At the far end of each air-driven column on a rehabilitation glove, the air must be sealed in and a thrust of up to 14 N, taken as 17 N for margin, handed to the cloth on the finger's back, 10 mm below the column's axis, without the end rolling over. Taking z = 0 at the end of the bellows' folds, a soft PVC neck stands out by 3.2 mm, 10 mm across at its base and narrowing by 5° a side, tilted by 4° (it leans away from the finger, 12° to the left of straight up as one looks toward the fingertip), to be cemented with 0.5 mm free before the part begins; under the cloth, a finger band gives firm support from about z = 0 to 12 mm, but only to 9 mm on the thumb. The end must be safe to touch and sewn in place; five a glove make 100,000 a year.

The thrust acts 10 mm above the cloth, so it tries to tip the cap forward with 17 x 10 = 170 N mm. Stitches alone would let it roll. A toe, 11 mm wide and 1.5 mm thick, therefore reaches 5.5 mm past the body and bears on the finger band. On a finger, the band supports it up to about 8.4 mm from the middle of the stitches, so it presses with roughly 20 N. The thumb's band ends at about 5.4 mm, which makes it roughly 30 N. The keel runs on above it, on the side away from the cloth, as a rib.

The cap is injection-moulded in ABS, which solvent cement joins to PVC. Its socket takes 2.7 mm of the neck and follows its taper with 0.15 mm of play. A pocket round the socket keeps the side walls near 1.1 mm. It stops short of the belly, toward the cloth, which is 2 to 3 mm thick, and the bead is up to 3.9 mm thick beside the bore; these cool last and may show sink marks.

A 2 mm keel with two 1.2 mm eyes holds the thread. The closed end is a 14 mm bead, rounded to R1.6. The bead alone would not make the cap safe to touch: the body's front rim stands about 1 to 3 mm out round it, and the toe ends 3 mm past it. Rim, toe and rib are therefore rounded to R0.5, and the body's long edges to R1, but for the belly's two. The rib stops 1 mm short of the toe's end, so that its rounded end runs out on the toe. The mould parts round the mouth, along the belly's long edges and round the toe's rear end; the edges there stay unrounded, and must be kept free of flash. The belly's are blunt, at 127°, and face the cloth; the toe's are square, like the keel's, and lie between belly and cloth. The mouth's rim is square too, and faces the folds, but at its two corners away from the cloth it stands up to about 1.4 mm out past them, where a hand can touch it: flash matters most there.

CAD program (FreeCAD, mm):

```python
"""Tip cap. Its toe bears on the finger band, so that the column's thrust cannot roll it over.
Origin on the column's axis in the middle of the 7 mm body, 4 mm past the end of the bellows' folds; z toward the fingertip, y toward the finger."""

import math
import FreeCAD as App
import Part
from FreeCAD import Vector

FOLD_D = 17.5
FOLD_ROOT_D = 10
NECK_GAP = 0.5
NECK_L = 3.2
NECK_TAPER = 5
REST_BEND, SKEW = 8, 12  # degrees: twice the tilt of the socket, and the slant of that tilt to the side
COLLAR_L = 7
CAP_BEAD_D = 14
CAP_BEAD_L = 2.5
CROWN, BELLY, FOOT = 9, 7.4, 10  # from the column's axis
COLLAR_HALF = [(4.8, -CROWN), (8.6, -4.4), (8.6, 4), (6, BELLY)]
RECESS_W = 7
RECESS_L = 4.8
RECESS_DEPTH = 0.4
BLOCK_R, EDGE_R = 1, 0.5  # of the body's long edges, and of its front rim, the toe and the rib
COLLAR_WALL = 1.1
STOP_BORE = 8.2
LEAD_IN = 0.3
SOCKET_Z, POCKET_R, POCKET_TO = (COLLAR_L + NECK_GAP) / 2, FOLD_ROOT_D / 2 + COLLAR_WALL + 0.1, 4.5
KEEL_T, EYE_D, EYE_Y, EYE_PITCH = 2, 1.2, 8.1, 2.8  # each block is sewn on like a shank button
TOE_W, TOE_L, TOE_T, TOE_Z = 11, 5.5, 1.5, COLLAR_L / 2 - 1
DRAFT = 1  # degrees
GLUE_PLAY = 0.15  # of a cemented round seat

X, Z = Vector(1, 0, 0), Vector(0, 0, 1)


def kink(skew=SKEW):
    """The slant of a block's socket."""
    return App.Rotation(Z, -skew) * App.Rotation(X, -REST_BEND / 2) * App.Rotation(Z, skew)


def both_sides(half):
    return half + [(-x, y) for x, y in half[::-1]]


def rectangle(width, y_min, y_max):
    return [(-width / 2, y_min), (width / 2, y_min), (width / 2, y_max), (-width / 2, y_max)]


def outline(corners, z, inset=0, radii=None):
    """A closed wire on counterclockwise (x, y) corners, with its sides moved inward; the radii are those before the move."""
    points = [Vector(x, y, z) for x, y in corners]
    count = len(points)
    bends = []
    for i, p in enumerate(points):
        u = (p - points[i - 1]).normalize()
        v = (points[(i + 1) % count] - p).normalize()
        inward = (Z.cross(u) + Z.cross(v)) * (1 / (1 + u.dot(v)))
        tip = p + inward * inset
        if radii and radii[i]:
            r = radii[i] - inset
            t = r * math.tan(u.getAngle(v) / 2)
            middle = tip + inward * (r - r / inward.Length)
            bends.append((tip - u * t, middle, tip + v * t))
        else:
            bends.append((tip,))
    edges = []
    for i, bend in enumerate(bends):
        if len(bend) == 3:
            edges.append(Part.Arc(*bend).toShape())
        edges.append(Part.LineSegment(bend[-1], bends[(i + 1) % count][0]).toShape())
    return Part.Wire(edges)


def drafted(corners, z, height, draft, inset=0, radii=None):
    """A prism from z up, or down if the height is negative, that narrows with its draft."""
    end_inset = inset + abs(height) * math.tan(math.radians(draft))
    return Part.makeLoft([outline(corners, z, inset, radii), outline(corners, z + height, end_inset, radii)], True, True)


def rod(a, b, d):
    a, b = Vector(*a), Vector(*b)
    return Part.makeCylinder(d / 2, (b - a).Length, a, b - a)


def air_way(a, b, d):
    """A bore that is d across at a, and opens toward b with the draft of its core pin."""
    a, b = Vector(*a), Vector(*b)
    length = (b - a).Length
    return Part.makeCone(d / 2, d / 2 + length * 0.01, length, a, b - a)


def neck(play=0, length=NECK_L):
    """A taper from the end of a section's folds, at z = 0."""
    r = (FOLD_ROOT_D + play) / 2
    return Part.makeCone(r, r - length * math.tan(math.radians(NECK_TAPER)), length)


def crown_recess():
    recess = drafted(rectangle(RECESS_W, -RECESS_L / 2, RECESS_L / 2), -CROWN - 0.1, RECESS_DEPTH + 0.1, 45)
    return recess.rotated(Vector(0, 0, 0), X, -90)


def eyes(z=0, reach=KEEL_T):
    """Two holes across a keel, open to the needle from both sides."""
    return [rod((-reach, EYE_Y, z + side * EYE_PITCH / 2), (reach, EYE_Y, z + side * EYE_PITCH / 2), EYE_D) for side in (-1, 1)]


def pocket(half, face, floor):
    """Cores a block round its socket, from a face down to its web"""
    depth = floor - face
    core = drafted(both_sides(half), face, depth, DRAFT / 2, inset=COLLAR_WALL)
    span = drafted(rectangle(2 * FOLD_D, RECESS_DEPTH + COLLAR_WALL - CROWN, POCKET_TO), face, depth, DRAFT / 2)
    wall_r = POCKET_R + abs(depth) * math.tan(math.radians(DRAFT / 2))
    wall = Part.makeCone(POCKET_R, wall_r, abs(depth), Vector(0, 0, face), Vector(0, 0, depth))
    return core.common(span).cut(wall)


def socket(side, floor):
    """In a block's upper (1) or lower (-1) face: a lead-in, the slanted taper that a neck is solvent-cemented into, and a bore past the shoulder that stops it"""
    face, r = side * COLLAR_L / 2, FOLD_ROOT_D / 2 + LEAD_IN
    slant = kink() * App.Rotation(X, 180) if side > 0 else kink().inverted()
    mouth = App.Placement(Vector(0, 0, side * SOCKET_Z), slant)
    seat = mouth * App.Placement(Vector(0, 0, -NECK_GAP / 2), App.Rotation())
    taper = neck(GLUE_PLAY).transformed(seat.toMatrix())
    lead_in = Part.makeCone(r, r - 2 * LEAD_IN, 2 * LEAD_IN, Vector(0, 0, face), Vector(0, 0, -side))
    return taper.multiFuse([lead_in, air_way((0, 0, floor), (0, 0, face), STOP_BORE)])


top = COLLAR_L / 2
collar = both_sides(COLLAR_HALF)
radii = [BLOCK_R if y < BELLY else 0 for x, y in collar]  # all but the belly's, where the mould parts
body = drafted(collar, -top, COLLAR_L, DRAFT, radii=radii)
body = body.makeFillet(EDGE_R, [e for e in body.Edges if e.CenterOfMass.z > top - 0.01])

bead_r = CAP_BEAD_D / 2
bead = Part.makeCone(bead_r, bead_r - CAP_BEAD_L * math.tan(math.radians(DRAFT)), CAP_BEAD_L, Vector(0, -1, top))
bead = bead.makeFillet(1.6, [e for e in bead.Edges if e.CenterOfMass.z > top + CAP_BEAD_L - 0.01])

belly = BELLY - (top + TOE_Z) * math.tan(math.radians(DRAFT))
under_toe = drafted(rectangle(FOLD_D, belly, belly + FOOT), TOE_Z, -(top + TOE_Z), -DRAFT / 2)  # under the toe, belly and keel are drafted toward the mouth
keel = drafted(rectangle(KEEL_T, BELLY - 0.3, FOOT), TOE_Z, -(top + TOE_Z), DRAFT / 2)

toe = drafted(rectangle(TOE_W, FOOT - TOE_T, FOOT), TOE_Z, top + TOE_L - TOE_Z, DRAFT / 2)
toe_end = top + TOE_L - 0.01
toe = toe.makeFillet(2, [e for e in toe.Edges if abs(e.CenterOfMass.x) > TOE_W / 2 - 0.2 and e.CenterOfMass.z > toe_end])
toe = toe.makeFillet(EDGE_R, [e for e in toe.Edges if abs(e.CenterOfMass.x) < 0.1 and e.CenterOfMass.z > toe_end])  # runs on round the corners and along the sides

# rooted in the toe, and 1 shorter
rib = drafted(rectangle(KEEL_T, BELLY - 0.8, FOOT - TOE_T / 2), TOE_Z, top + TOE_L - TOE_Z - 1, DRAFT / 2)
rib = rib.makeFillet(EDGE_R, [e for e in rib.Edges if e.CenterOfMass.z > TOE_Z + 0.01])  # all but the four at its foot

part = body.fuse(bead).removeSplitter().cut(under_toe)
for piece in (keel, toe, rib):
    part = part.fuse(piece).removeSplitter()
for hole in [pocket(COLLAR_HALF, -top, top - COLLAR_WALL), socket(-1, top + CAP_BEAD_L - COLLAR_WALL), crown_recess(), *eyes(-0.4)]:
    part = part.cut(hole)

result = part.removeSplitter()
Part.show(result)
```
